A robot's display tower needs a spine between its foot plate and the plate under its camera head. Heights are from the top of the foot plate.

- Top plate's underside: 654 mm. Below it, four M6 bolt heads, one centred on each side, begin 45 mm from the axis.
- Rear: M5 threads at 122, 207 and 512 for covers; M4 at 314 and 470 for a computer.
- Front: M4 at 346 and 438 for a fan. Left and right: M4 at 242 and 342 for speakers.
- All four sides: M4 pairs 44 mm apart at 604 for cameras. All units have flat backs.
- Four leads of 4 to 5 mm rise inside. Some leave at the rear, through a 25 mm grommet at 247.
- Load: 165 N sideways, 832 mm up, and a 7 kg head.
- Weight this high counts against stability. Dry inside the tower; 120 a year.

Flat mounting faces on four sides and a channel for leads point to a square tube. Stock 80 × 80 × 3 mm is the widest common size that passes between the bolt heads: its faces lie 40 mm from the axis, and the heads begin at 45.

The push bends it with 165 N × 832 mm = 137 N m. Over 22,900 mm³ that is 6 MPa, so strength is no issue, even beside welds. Aluminium 6061 then saves about 3 kg against the same tube in steel, and it welds to its end plates.

The tube is sawn to 654 mm. A 3 mm wall is too thin for good threads, so rivet nuts carry all screws: three 7 mm holes for M5 and sixteen 6 mm holes for M4, drilled in a jig. One 25 mm hole at the rear takes the grommet.

The part in FreeCAD (millimetres):

```python
"""Mast."""

import FreeCAD as App
import Part
from FreeCAD import Vector

TUBE = 30
HALF = TUBE / 2
TOP_Z = 645
RIVET_NUT = {4: 6, 5: 7, 6: 9, 8: 11}
MAST = 80
MAST_WALL = 3
PLATE_T = 8
MAST_WINDOW = 25
WAIST_SCREW_Z = 790
TOWER_SCREW_Z = (875, 1180)
SPEAKER_Z = 960
VIDEO_Z = 1060
MAST_WINDOW_Z = 915
CAMERA_Z = 1272
CAMERA_EARS = 22
HEAD_Z = 1330
X, Y, Z = Vector(1, 0, 0), Vector(0, 1, 0), Vector(0, 0, 1)
SIDES = (1, -1)


def rounded_bar(across, length, radius):
    bar = Part.makeBox(across, across, length, Vector(-across / 2, -across / 2, 0))
    uprights = [e for e in bar.Edges if abs(e.CenterOfMass.z - length / 2) < 1e-6]
    return bar.makeFillet(radius, uprights)


def square_tube(length, across, wall):
    outer = rounded_bar(across, length, 1.5 * wall)
    inner = rounded_bar(across - 2 * wall, length, 0.5 * wall)
    return outer.cut(inner)


UNITS = {
    "Fan": (76, 76, 28),
    "Video computer": (140, 110, 42),
    "Speaker": (84, 66, 60),
}
EAR = 8


def ears(name):
    return [s * (UNITS[name][0] / 2 + EAR) for s in SIDES]


MAST_Z, MAST_TOP = TOP_Z + HALF + PLATE_T, HEAD_Z - PLATE_T
MAST_NUTS = [*[(5, Y, 0, z) for z in (WAIST_SCREW_Z, *TOWER_SCREW_Z)],
             *[(4, way, 0, VIDEO_Z + e) for way, unit in ((Y, "Video computer"), (-Y, "Fan")) for e in ears(unit)],
             *[(4, X * s, 0, SPEAKER_Z + e) for s in SIDES for e in ears("Speaker")],
             *[(4, way, s * CAMERA_EARS, CAMERA_Z) for way in (-Y, Y, X, -X) for s in SIDES]]


def on_mast(way, across, z):
    return way * (MAST / 2) + Z.cross(way) * across + Z * z


mast = square_tube(MAST_TOP - MAST_Z, MAST, MAST_WALL)
holes = [Part.makeCylinder(d / 2, MAST_WALL, on_mast(way, across, z - MAST_Z), -way)
         for d, way, across, z in [*[(RIVET_NUT[d], *spot) for d, *spot in MAST_NUTS], (MAST_WINDOW, Y, 0, MAST_WINDOW_Z)]]

result = mast.cut(holes)
Part.show(result)
```
